Fitters must get at a vehicle's drive wheels without taking off its side panels. Each panel has an opening for this, and the opening needs a removable cover. Two per vehicle, 100 a year.

- Opening: 240 mm wide, 140 mm high, corners rounded 10 mm, in a 2 mm steel panel.
- The panel has M4 nuts at ±130 mm across and ±80 mm up from the opening's centre.
- Motor electronics sit behind the panel, level with the opening's upper edge and to either side, and need at least 25 cm² of open area for air.
- No opening may let a finger through: 6 mm at most.
- It may stand out 10 mm at most, screw heads included.
- Painted; indoor hall, people brush past.

Nothing loads this cover, so it is a flat blank of 2 mm DC01, laser-cut and painted like sheet work around it. With low button heads it stands out little more than 4 mm.

At 280 x 180 mm it laps the opening by 20 mm on every side. The four 4.5 mm screw holes lie in the middle of that lap. Corners are rounded to 6 mm for passing sleeves. The rim stands 2 mm proud of the panel, where a square laser-cut edge can scratch a hand. The edges of rim and slots are therefore broken by 0.25 mm before painting, on both faces, since fitters handle the back too. This widens the slots to 5.5 mm at their mouths, still under the 6 mm allowed.

Air goes through nine slots of 70 x 5 mm in three rows, 30, 42 and 54 mm above the centre, close to the height of the warm electronics. Together they open about 31 cm². At 5 mm high they keep fingers out, which round holes of the same area would do only in far greater number. The slots end inside the opening's edge, so none is blocked by the panel behind.

The part in CadQuery (millimetres):

```python
"""Hatch. x runs along the panel and y up from the floor, so the opening's centre is at y = 140; z = 0 lies on the panel's outer face."""

import cadquery as cq

CLEAR = {3: 3.4, 4: 4.5, 5: 5.5, 6: 6.6, 8: 9, 10: 11, 12: 13.5, 16: 17.5, 20: 22}
SKIN = 2
EDGE_BREAK = 0.25  # on cut edges that a hand meets
HATCH, HATCH_Z, HATCH_LAP = (280, 180), 140, 20  # over each drive wheel
HATCH_SCREWS = (HATCH[0] - HATCH_LAP, HATCH[1] - HATCH_LAP)


def make_hatch():
    windows = (
        cq.Workplane("XY")
        .pushPoints([(u, HATCH_Z + v) for u in (-80, 0, 80) for v in (30, 42, 54)])
        .rect(70, 5)
        .extrude(SKIN)
        .edges("|Z")
        .fillet(2)
    )  # air for the servo drives
    return (
        cq.Workplane("XY", origin=(0, HATCH_Z, 0))
        .rect(*HATCH)
        .extrude(SKIN)
        .edges("|Z")
        .fillet(6)
        .cut(windows)
        .faces("|Z")
        .edges()
        .chamfer(EDGE_BREAK)
        .faces(">Z")
        .workplane(origin=(0, HATCH_Z, SKIN))
        .rect(*HATCH_SCREWS, forConstruction=True)
        .vertices()
        .hole(CLEAR[4])
    )


result = make_hatch()
```
